The pool robot's scrubbing brush is built up from identical pieces, seven in a row on one core, and I'd like you to design that piece. Together they should cover about 180 mm.

The core is a tube 38 mm across with two keyways opposite each other, each 4 mm wide and 2.2 deep. Its axis runs 50 mm above the pool floor and turns at 36 rpm, either way. The housing leaves a radius of 53 mm free. The brush should just touch tiles or liner, loosen dirt and sweep it back without scratching, and bend over steps and drain covers. Pieces slide on from one end. Chlorinated water; 280,000 a year.

Soft vanes suit tiles and liner better than bristles, and they can be moulded in one with their hub, so this is a single TPE moulding. At 280,000 a year, one short ring used seven times keeps the tool small.

Each ring is 25.5 mm long, so seven cover 178.5 mm. Sixteen vanes reach a radius of 50.5 mm at one end of the ring and, with the mould's draft, 50.3 at the other. That is up to 0.5 mm into the floor, enough to wipe, and over 2 mm short of the housing. They thin from 2.3 mm near the root to 1.6 at the tip, so the bend spreads along them instead of staying at the root.

The vanes' ends slant by 5 mm, which takes their tips 3.6 mm over the next ring and leaves 1.4 mm between neighbouring vanes. The parting of the mould follows that slant.

The hub is a sleeve about 2.3 mm thick, with 0.1 to 0.35 mm of clearance on the core so that it slides on. Two keys, up to 3.8 mm wide, run in the keyways and take the torque in both directions.

The part in build123d (millimetres):

```python
"""Brush ring. One of the rings of the brush, about z."""

import math
from build123d import *

WALL = 2.5
DRAFT = 0.7
UP = (0, 0, 1)
CUT = Mode.SUBTRACT
BRUSH_R = 50.6
RING_L = 25.5
VANES = 16
VANE_SLANT = 5
CORE_R = 19


def slope(degrees):
    return math.tan(math.radians(degrees))


def across(x):
    """The side view at x: sketches on it are drawn in (y, z)."""
    return Plane.YZ.offset(x)


def level(z):
    return Plane.XY.offset(z)


def post(at, way, d, length, draft=DRAFT):
    """A round post or core pin, d across at its foot, that narrows along way."""
    plane = Plane(at, z_dir=way)
    return Solid.make_cone(d / 2, d / 2 - length * slope(draft), length, plane) if draft else Solid.make_cylinder(d / 2, length, plane)


def oblong(plane, at, w, h, r=0):
    """A rectangle on plane with corners of radius r."""
    with BuildSketch(plane) as outline:
        with Locations(at):
            RectangleRounded(w, h, r) if r else Rectangle(w, h)
    return outline.sketch.face()


def figure(plane, points):
    """A polygon on plane."""
    return Face(Wire.make_polygon([plane.from_local_coords(p) for p in points]))


def skin(faces, ruled=True):
    return Solid.make_loft([face.outer_wire() for face in faces], ruled)


def pad(plane, at, w, h, length, r=0, draft=DRAFT):
    """A rib or pocket, w x h on plane, that narrows along the plane's normal (against it, if length is negative)."""
    less = abs(length) * slope(draft)
    return skin([oblong(plane, at, w, h, r), oblong(plane.offset(length), at, w - 2 * less, h - 2 * less, r and max(r - less, 0.1))])


root, long = CORE_R + WALL, RING_L - 1.4
vane = skin([figure(across(r), [(-t / 2 - 0.13, z), (t / 2 + 0.13, z), (t / 2 - 0.13, z + long), (0.13 - t / 2, z + long)])
             for r, t, z in ((root - 1, 2.4, 0), (root + 2, 2.3, 0), (BRUSH_R, 1.6, VANE_SLANT))])
with BuildPart() as rings:
    with PolarLocations(0, VANES, 180 / VANES):
        add(vane)
    add(post((0, 0, 0), UP, 2 * BRUSH_R - 0.1, 2 * RING_L, 0.55), mode=Mode.INTERSECT)
    add(post((0, 0, 0), UP, 2 * root + 0.4, RING_L, 0.55))
    add(post((0, 0, 0), UP, 2 * CORE_R + 0.7, RING_L, 0.55), mode=CUT)
    with PolarLocations(0, 2, 90):
        add(pad(level(RING_L), (CORE_R - 0.2, 0), 3.6, 3.8, -RING_L, draft=0.55))  # keys

result = rings.part
```
